- Carries one finger of a prosthetic hand on the palm; forty a year, all alike.
- Datum: the knuckle's axis, x along it, y toward the back of the hand, z toward the fingertip.
- Finger side: two steel cheeks, outer faces 7.4 mm apart, radius 5.7, on a 3.46 mm pin; discs outside them, 12 mm across and 13.7 mm apart. The finger bends 85° toward the palm.
- Opened, the finger's spur rests on the post at z 0, centred 8.5 mm behind the axis, on 35 mm².
- The opening spring, 5.1 mm in outside radius, sends a 0.7 mm leg 10 mm down at x −2.4, y 4.7. A 2 mm wide perch on the finger, radius 7.4, dips in beside it.
- Palm side: seat at z −12, with up to 11 mm of depth below it. The finger's pull line crosses there at y −9.
- Neighbouring fingers: 21 mm away.
- Worst load: 50 N on the fingertip, giving 430 N on spur and pin, and 4.2 N m at the seat.

The post is mostly clearances round a hinge, with a leg hole and a line relief. One PA12 powder print makes all of that; only the pin's bore is reamed, through both lugs in one pass, and the leg's blind hole is cleared of powder with a 1.3 mm drill.

The lugs run from 3.9 to 6.8 mm off centre, outside the cheeks. They bear 430 / (2 × 2.9 × 3.5) ≈ 21 MPa. Behind them the post stays solid up to the axis, and takes the spur with 430 / 35 ≈ 12 MPa. In front, a V-shaped relief lets the line swing.

The spring's leg enters a 1.3 mm hole through a 2.6 mm funnel, so that it finds its way as the hinge is put together.

A tenon, 8 × 7.3 mm and 9.5 mm long, goes into the palm. Its front face stays about 4 mm behind the line, and it takes an M2.5 insert for a cross screw. On its own it would see at least 60 MPa in bending, too much for PA12. The broad shoulder has to carry the tilt on the seat, which needs a test. It only presses there, though: about its back edge, 7.7 mm behind the tenon, the cross screw has to hold the post down with 4200 / 7.7 ≈ 550 N. On the 2.5 mm of palm under the screw's head that is 550 / (2.5 × 2.5) = 88 MPa, again too much for PA12. So tenon and screw must share the tilt, and the test has to show that they do.

The model, in build123d:

```python
"""Knuckle post."""

import functools
import math
from build123d import *

GAP = 0.3
INSERT_D = {2.5: 3.5, 3: 4.0}               # holes for heat-set inserts
LEAD_IN = 0.8
FLEX = 24.5
PIN_BORE = 3.5
LUG_R, LUG_IN, LUG_OUT, LUG_LEAD, HINGE_ROOM = 5.8, 3.9, 6.8, 0.6, 6.3
COIL_WIRE, COIL_PITCH, COIL_TURNS, COIL_LEG, LEG_HOLE, LEG_FUNNEL = 0.7, 0.75, 6, 10, 1.3, 2.6
KNUCKLE_COIL = (4.7, 105)
PERCH_X, PERCH_R, PERCH_ANGLE = (-2.6, -0.6), 7.4, 32  # keeps the knuckle's spring wound until its hinge is closed
COIL_ANGLE = 360 * COIL_TURNS + FLEX
COIL_X = COIL_PITCH * COIL_ANGLE / 720
MITRE_LOWER = 48
SHOULDER = 8.5
CLEAR_OF = 12                               # beyond any finger's side
LINE_Y = -6
V_DEPTH = 12.5
V_ROOT = 0.7
V_TOP, V_FOOT = (-3, -2.5, 9.5), (-V_DEPTH, LINE_Y + 1.2)  # the line's V relief: height, its root, half its mouth
V_OPEN = 1.6
POST_H, TENON_X, TENON_W, TENON_FRONT, TENON_BACK, TENON_H = 12, 1.3, 8, -4.8, 2.5, 9.5  # tenon
POST_SCREW_Z = -17.5
POST_ROWS = [(-13, 8.7, 9.8, 10, 2.7), (-9.5, 9.1, 10.2, 10.6, 2.8), (-6, 8.8, 8.8, 10.9, 2.7), (-2.5, 8.2, 7.2, 11, 2.35), (1, 7.6, 6, 11, 2.1)]
STROKE = 20
OUT = 6.5
FINGER_RANGE = 85
RATIO = FINGER_RANGE / STROKE               # degrees of each hinge for a mm of line
OPEN = FLEX - OUT * RATIO                   # the hinge's angle at its stop
UP = (Align.CENTER, Align.CENTER, Align.MIN)
CUT = Mode.SUBTRACT
X, Y, Z = Vector(1, 0, 0), Vector(0, 1, 0), Vector(0, 0, 1)


def polar(r, angle):
    return r * math.cos(math.radians(angle)), r * math.sin(math.radians(angle))


def tan(angle):
    return math.tan(math.radians(angle))


def facing(at, direction):
    """A place at that point, whose +Z points that way."""
    return Plane(at, z_dir=direction).location


def outline(plane, points):
    """A polygon; a third number rounds that corner."""
    with BuildSketch(plane) as sketch:
        Polygon(*[p[:2] for p in points], align=None)
        for u, v, r in (p for p in points if len(p) > 2):
            fillet(sketch.vertices().sort_by_distance((u, v, 0))[0], r)
    return sketch.sketch


def along_x(points, x0, x1, mode=Mode.ADD):
    extrude(outline(Plane.YZ.offset(x0), points), x1 - x0, dir=X, mode=mode)


def along_y(points, y0, y1, mode=Mode.ADD):
    extrude(outline(Plane.XZ.offset(-y0), points), y1 - y0, dir=Y, mode=mode)


def block(xs, ys, zs, mode=Mode.ADD):
    with Locations((sum(xs) / 2, sum(ys) / 2, sum(zs) / 2)):
        Box(*(abs(b - a) for a, b in (xs, ys, zs)), mode=mode)


def boss(at, direction, d, length, mode=Mode.ADD):
    with Locations(Plane(at, z_dir=direction)):
        Cylinder(d / 2, length, align=UP, mode=mode)


def hole(at, direction, d, depth):
    boss(at, direction, d, depth, CUT)


def oval(plane, z, half, front, back, full=2.35):
    """A limb's section: half its width, its depth toward the palm and toward the back."""
    bend = lambda v: math.copysign(abs(v) ** (2 / full), v)
    turns = [polar(1, 15 + 30 * k) for k in range(12)]
    with BuildSketch(plane.offset(z)) as sketch:
        with BuildLine():
            Spline(*[(half * bend(s), (back - front) / 2 + (back + front) / 2 * bend(c)) for c, s in turns], periodic=True)
        make_face()
    return sketch.sketch


def leg_hole(coil):
    """How far toward -X the hole for the spring's lower leg lies, and its y; the leg runs on at the coil's pitch, and bears on the back of the hole."""
    return COIL_X + 0.7 * COIL_LEG * COIL_PITCH / (2 * math.pi * coil[0]), coil[0] - (LEG_HOLE - COIL_WIRE) / 2 + 0.03


@functools.cache
def fork_room(coil, foot):
    """What the lower part of a hinge gives up: two lugs stay, with a stop behind and a mitre in front."""
    toe, (x, y) = -SHOULDER / tan(MITRE_LOWER), leg_hole(coil)
    funnel = math.sqrt(HINGE_ROOM ** 2 - y ** 2) + GAP
    with BuildPart() as room:
        along_x([(0, 0), (15, 0), (15, 15), (-15, 15), (-15, -SHOULDER), (toe, -SHOULDER, 2)], -CLEAR_OF, CLEAR_OF)
        boss((-CLEAR_OF, 0, 0), X, 2 * LUG_R, 2 * CLEAR_OF, CUT)
        boss((-LUG_IN, 0, 0), X, 2 * HINGE_ROOM, 2 * LUG_IN)
        revolve(outline(Plane.XY, [(side * (LUG_IN + LUG_LEAD + r - LUG_R), r) for side, r in ((1, LUG_R - 1), (1, LUG_R + GAP), (-1, LUG_R + GAP), (-1, LUG_R - 1))]), Axis.X, 180)  # lead-in
        for side in (1, -1):
            boss((side * LUG_OUT, 0, 0), side * X, 2 * HINGE_ROOM, CLEAR_OF - LUG_OUT)
        boss((-CLEAR_OF, 0, 0), X, PIN_BORE, 2 * CLEAR_OF)
        boss((-x, y, 0), -Z, LEG_HOLE, COIL_LEG + 0.8)
        boss((-x, y, 0), -Z, LEG_FUNNEL, funnel)
        with Locations(facing((-x, y, -funnel), -Z)):
            Cone(LEG_FUNNEL / 2, LEG_HOLE / 4, (LEG_FUNNEL - LEG_HOLE / 2) / 2, align=UP)
        loft([outline(Plane.XY.offset(z), [(V_ROOT, root), (-V_ROOT, root), (-half, -CLEAR_OF), (half, -CLEAR_OF)]) for z, root, half in (V_TOP, (*V_FOOT, foot))])
    return room.part


with BuildPart() as post:
    loft([oval(Plane.XY, *row) for row in POST_ROWS])
    split(bisect_by=Plane.XY.offset(-POST_H), keep=Keep.TOP)
    boss((-LUG_OUT, 0, 0), X, 2 * LUG_R, 2 * LUG_OUT)
    add(fork_room(KNUCKLE_COIL, V_OPEN), mode=CUT)
    block((PERCH_X[0] - 2 * GAP, PERCH_X[1] + 2 * GAP), (0, PERCH_R + GAP), (0, polar(PERCH_R, OPEN - PERCH_ANGLE)[1] - GAP), CUT)
    left, right, foot = TENON_X - TENON_W / 2, TENON_X + TENON_W / 2, -POST_H - TENON_H
    along_y([(left, -POST_H), (left, foot + LEAD_IN), (left + LEAD_IN, foot), (right - LEAD_IN, foot), (right, foot + LEAD_IN), (right, -POST_H)], TENON_FRONT, TENON_BACK)
    hole((TENON_X, TENON_BACK, POST_SCREW_Z), -Y, INSERT_D[2.5], TENON_BACK - TENON_FRONT)

result = post.part
```
